- Upright guide at one end of a mower's frame. An acetal block carrying half the cutter slides on its face and is clamped by hand.
- Datum: ground level, and the centre line across.
- Block: 56 mm wide, from 154 to 243 mm high when up; travel 58 mm down. The plate must also end the travel.
- Two 8 mm pins in the block, at 196 and 230 mm when up, and between them an M8 coach bolt whose square neck is up to 8.58 mm.
- Frame, all aluminium: side plates at ±50 mm, from 189 to 240 mm high; a foot channel, 130 to 148 mm high, with an opening 62 mm wide.
- A cable tee with an M20 stem mounts at 271 mm on the centre line.
- Up to 240 N along the row when the cutter hits an obstacle. The block mustn't cock when pulled at one knob.
- Mud and rain; 100 needed yearly.

One slot can do three jobs: guide the pins, hold the coach bolt's neck against turning, and stop the travel. It is 8.8 mm wide, to pass the largest neck, and runs from 134 to 234 mm, so the pins meet its ends at exactly 58 mm.

I cut the plate by laser from 6 mm 6061 and weld it to the aluminium frame. A band 100 mm wide meets the side plates, and below it the plate narrows to 61.6 mm to pass the foot. A width of 62 mm would leave no play in the foot's 62 mm opening, and a plate cut slightly wide wouldn't go in; 61.6 mm gives it 0.2 mm a side.

With the block down, a plate ending at 126 mm would guide only 59 mm of it. A tongue that tapers from 61.6 to 28 mm wide continues to 100 mm and makes that 85 mm, against cocking. If the full 240 N bears at the tongue's tip, its root sees 240 × 26 / 370 mm³ = 17 MPa. The plate beside the slot, at the foot's top, sees more: 240 × 48 / 317 mm³ = 36 MPa.

An ear of 15 mm radius at the top carries the cable tee in a 20.4 mm hole.

The part in build123d (millimetres):

```python
"""Guide plate. Across the robot along x, with true heights along y. The slot's ends stop the carriage."""

from build123d import *

LASER_PLAY = 0.2
TUBE = 20
POST_Y = 40
FRAME_Y = POST_Y + TUBE / 2
CHEEK_Z = (189, 240)
GUIDE_T = 6
GUIDE_HALF = 31 - LASER_PLAY  # the foot's opening is 62 wide
GUIDE_Z = 126
TONGUE_HALF, TONGUE_Z = 14, 100  # guides the lowered block over 85 mm, so that a pull at one knob can't cock the carriage
GUIDE_SLOT_W, GUIDE_EAR_R, CONDUIT_Z, TEE_M = 8.8, 15, 271, 20  # the slot takes the square neck of DIN 603 M8, 8.58 at most
DROP = 58
GUIDE_PIN_D = 8
GUIDE_PIN_Z = (196, 230)
CUT = Mode.SUBTRACT


def rounded(points, plane=Plane.XY):
    """An outline through (x, y) or (x, y, corner radius)."""
    with BuildSketch(plane) as outline:
        Polygon(*[p[:2] for p in points], align=None)
        for x, y, radius in (p for p in points if len(p) > 2):
            fillet(outline.vertices().sort_by_distance((x, y, 0))[0], radius)
    return outline.sketch


side = [(TONGUE_HALF, TONGUE_Z, 6), (GUIDE_HALF, GUIDE_Z, 6), (GUIDE_HALF, CHEEK_Z[0], 6), (FRAME_Y, CHEEK_Z[0]), (FRAME_Y, CHEEK_Z[1]), (GUIDE_EAR_R, CHEEK_Z[1], 6), (GUIDE_EAR_R, CONDUIT_Z)]
low, high = GUIDE_PIN_Z[0] - DROP, GUIDE_PIN_Z[1]
with BuildPart() as plate:
    with BuildSketch():
        add(rounded([*side, *[(-p[0], *p[1:]) for p in reversed(side)]]))
        with Locations((0, CONDUIT_Z)):
            Circle(GUIDE_EAR_R)
            Circle(TEE_M / 2 + LASER_PLAY, mode=CUT)  # M20 stem of the cable tee
        with Locations((0, (low + high) / 2)):
            SlotOverall(high - low + GUIDE_PIN_D, GUIDE_SLOT_W, rotation=90, mode=CUT)
    extrude(amount=GUIDE_T)

result = plate.part
```
